- One of two side members of the link that tilts a rockbreaker's hammer. It joins the link's two pin joints.
- Each joint is a steel tube of 110 mm outside diameter. The axes are parallel, 410 mm apart.
- Across the link, measured from its middle plane: a cylinder's rod eye, with its play, reaches 31 mm out, and the rockers' bosses begin at 127 mm.
- A cross web and a rib tie this member to its partner on the other side.
- Load: 122 kN of compression along the line between the axes, with the cylinder at its relief and the hammer fully out. In the other direction about 70 kN of tension.
- Dust, rain and hammer vibration.
- 80 a year.

Two pin tubes 410 mm apart need a straight strut between them, so the bar is a flat piece of S355, plasma-cut from 25 mm plate and 84 mm wide. Its section of 2,100 mm² takes 122 kN at 58 MPa. The free length is only 300 mm, twelve times the thickness, so buckling does not govern.

Each end is cut to a hollow of 110.3 mm diameter, which fits round the tube with 0.15 mm to spare and leaves a seam that follows the tube. Plasma can be a millimetre out in plate this thick, so the welder dresses each hollow to its tube. Because the bar is narrower than the tube, both ends land fully on the round wall, and no eye has to be cut or bored in the plate. The bushes' seats are finished in the tubes after welding.

The long edges stay straight and the faces plain, ready for the web and rib.

The part in FreeCAD (millimetres):

```python
"""Link bar. The joints' axes stand at x = 0 and x = 410. z = 0 is a face of the bar, not the link's middle plane: the bar stands 75 to 100 mm out from that."""

import math

import FreeCAD as App
import Part
from FreeCAD import Vector

BOSS_PLAY = 0.3
LINK_L = 410
JOINT = {60: (90, 70, 110, 72, 60, 90), 70: (110, 90, 130, 85, 75, 105)}
LINK_BAR = (84, 25)


def seat(pin, kind=0):
    """The cut hole that takes a boss (kind 0) or a bush tube (kind 2) of that pin."""
    return JOINT[pin][kind] + BOSS_PLAY


r = seat(60, 2) / 2
y = LINK_BAR[0] / 2
x = math.sqrt(r**2 - y**2)  # where the seat meets the bar's long sides

p1 = Vector(x, -y, 0)
p2 = Vector(LINK_L - x, -y, 0)
p3 = Vector(LINK_L - x, y, 0)
p4 = Vector(x, y, 0)

profile = Part.Wire([
    Part.LineSegment(p1, p2).toShape(),
    Part.Arc(p2, Vector(LINK_L - r, 0, 0), p3).toShape(),
    Part.LineSegment(p3, p4).toShape(),
    Part.Arc(p4, Vector(r, 0, 0), p1).toShape(),
])
bar = Part.Face(profile).extrude(Vector(0, 0, LINK_BAR[1]))

result = bar
Part.show(result)
```
